For repair, a transformer's core and coils are lifted out hanging from four M16 rods. The rods pull on a folded clamp of 5 mm steel on top of the coils, which is too thin to take them alone. One reinforcement is needed across each end of the clamp.

Datum: the clamp's flat top; x from its middle, y inward from its end edge.
- The flat is 490 mm wide between the bends.
- Hanger rods: M16 at x = ±200, y = 30, with 30 mm washers.
- Tie rods, which hold the coils up to the clamp: M12 at x = ±228, y = 49, with 29 mm washers on top of the reinforcement.
- Load: core and coils are estimated at 1,330 kg. If only two hangers carry, each pulls up with 1,330 x 9.81 / 2 = 6.5 kN, and the tie rods beside them pull down as much.
- It must not yield.
- Surroundings: transformer oil, up to 100 °C.
- 600 a year.

The hangers pull up 28 mm inside the tie rods that pull down, so the reinforcement is bent between them with 6.5 kN x 28 mm = 182 N·m. Its weakest section is at a hanger's hole, where 42 of its 60 mm remain.

At 12 mm thick that section reaches 182,000 / (42 x 12² / 6) = 181 MPa, below the 235 MPa at which S235 yields. This leaves out the clamp's help and the twist from the rods' offset, so it has to be proof-loaded. At 10 mm it would be 260 MPa, above yield.

The width of 60 mm gives both washers a full seat, though the rods are 19 mm apart along the clamp. The hanger's washer keeps 5 mm to the edge, and the tie rod's 6.5 mm. The length is the clamp's whole flat, 490 mm, so one bar serves both sides and carries the bending across.

All this needs only flat bar, sawn to length and drilled in a jig: two 18 mm holes for the hangers and two of 14 mm for the tie rods.

The model, in FreeCAD:

```python
"""Hanger bar. Welded across the upper clamp, it carries the pull of two hangers to the tie rods and the flanges.

The origin is the middle of its underside, 40 mm inward from the clamp's end edge, and y points outward, to that edge.
HANGER_Y, TIE_Y and HANGER_BAR_Y count from the clamp's middle.
"""

import FreeCAD as App
import Part
from FreeCAD import Vector

FRAME_T = 5
CLAMP_X = 255
TIE_X = 228
TIE_Y = 416
TIE_HOLE = 14
HANGER_X = 200
HANGER_Y = 435
HANGER_HOLE = 18
HANGER_BAR, HANGER_BAR_Y = (2 * (CLAMP_X - 2 * FRAME_T), 60, 12), 425
HANGER_BAR_HOLES = [(HANGER_X, HANGER_Y - HANGER_BAR_Y, HANGER_HOLE), (TIE_X, TIE_Y - HANGER_BAR_Y, TIE_HOLE)]
SIDES = (-1, 1)

length, width, thickness = HANGER_BAR
bar = Part.makeBox(length, width, thickness, Vector(-length / 2, -width / 2, 0))
holes = [
    Part.makeCylinder(d / 2, thickness + 2, Vector(s * x, y, -1))
    for x, y, d in HANGER_BAR_HOLES
    for s in SIDES
]

result = bar.cut(holes)
Part.show(result)
```
